Four M10 screws hold a robot's lifting column on a 6 mm steel deck. The deck is too thin to thread, and nobody can hold a nut beneath it once the base is closed. Design the piece that each screw goes into.

The screw comes from above through an 11 mm hole and reaches 23 mm below the deck's underside. A rib runs 18 mm from the screw's axis, on one side. Below, there is 60 mm of free height.

The stretched arm tips the column with 262 N m, and the screws stand 164 mm apart, so each is pulled with 800 N. Tightening loads it far more, with about 27 kN. The piece has to stay put and not turn while the screw is driven. It is coated together with the deck. 800 a year.

A captive nut in the form of a block: 30 mm square S235 bar, sawn 30 long, drilled and tapped M10 right through. It is welded under the deck, and the same grade of steel makes that simple.

The screw's pull presses the block up against the deck, so the 27 kN never loads the weld. The weld only keeps the block in place and stops it turning.

All 23 mm of screw find thread, 2.3 times its diameter, which is ample for tightening in mild steel. The through hole lets chips and coating residue out when the thread is chased. At 30 across, the block ends 3 mm short of the rib, and its flat sides leave straight edges to weld along.

The part in build123d (millimetres):

```python
"""Column block. z = 0 is its lower end; the deck's underside lies on its top, at z = 30."""

from collections import namedtuple
from types import SimpleNamespace as Sizes
from build123d import *

PITCH = {2.5: 0.45, 3: 0.5, 4: 0.7, 5: 0.8, 6: 1, 8: 1.25, 10: 1.5, 12: 1.75, 16: 2}
CUT = Mode.SUBTRACT


def chamfered(points):
    """A closed outline in which each corner (u, v, c) is broken by c."""
    out = []
    for before, corner, after in zip([points[-1], *points], points, [*points[1:], points[0]]):
        here = Vector(corner[:2])
        ends = [here + (Vector(p[:2]) - here).normalized() * corner[2] for p in (before, after)] if len(corner) > 2 else [here]
        out += [(round(p.X, 4), round(p.Y, 4)) for p in ends]
    return out


def outline(points, plane=Plane.XY):
    return plane * Face(Wire.make_polygon(chamfered(points)))


def section(points):
    """Half section (r, z) of a round piece."""
    return outline(points, Plane.XZ)


def pad(w, h, z0, z1, at=Pos(), r=0, mode=Mode.ADD, draft=0):
    """A rectangle with corner radius r, extruded from z0 to z1."""
    with BuildSketch() as shape:
        RectangleRounded(w, h, r) if r else Rectangle(w, h)
    extrude(at * Pos(0, 0, z0) * shape.sketch, z1 - z0, taper=draft, mode=mode)


Bore = namedtuple("Bore", "at d depth tap thread pitch sink ream", defaults=(0, 0, 0, 0, False))
POINT = 0.3  # length of a drill's point, times its diameter


def tapped(places, m, thread, pitch=0):
    pitch = pitch or PITCH[m]
    return [Bore(at, round(m - pitch, 2), thread + 1.6 * pitch, m, thread, pitch) for at in places]


def tapped_through(places, m, wall, pitch=0):
    return tapped(places, m, wall + 2.2 * (pitch or PITCH[m]), pitch)


def drill(holes):
    tools = []
    for h in holes:
        r = h.d / 2
        mouth = [(h.tap / 2, 1), (h.tap / 2, -h.thread), (r, -h.thread)] if h.tap else [(r, 1)]
        mouth = [(h.sink / 2 + 1, 1), (mouth[0][0], mouth[0][0] - h.sink / 2), *mouth[1:]] if h.sink else mouth
        tools.append(h.at * Solid.revolve(section([(0, 1), *mouth, (r, -h.depth), (0, -h.depth - POINT * h.d)]), 360, Axis.Z))
    add(tools, mode=CUT)


DECK = Sizes(half=700, side=290, t=6, skirt=30, rib_y=100, rib_t=8, fork=(108, 250, 108), foot=(675, 269), block=30, anchor=(180, 122, 45, 4), sensor=(525, 75))


def block_holes(m):
    return tapped_through([Pos(0, 0, DECK.block)], m, DECK.block)


m = 10

with BuildPart() as block:
    pad(DECK.block, DECK.block, 0, DECK.block)
    drill(block_holes(m))

result = block.part
```
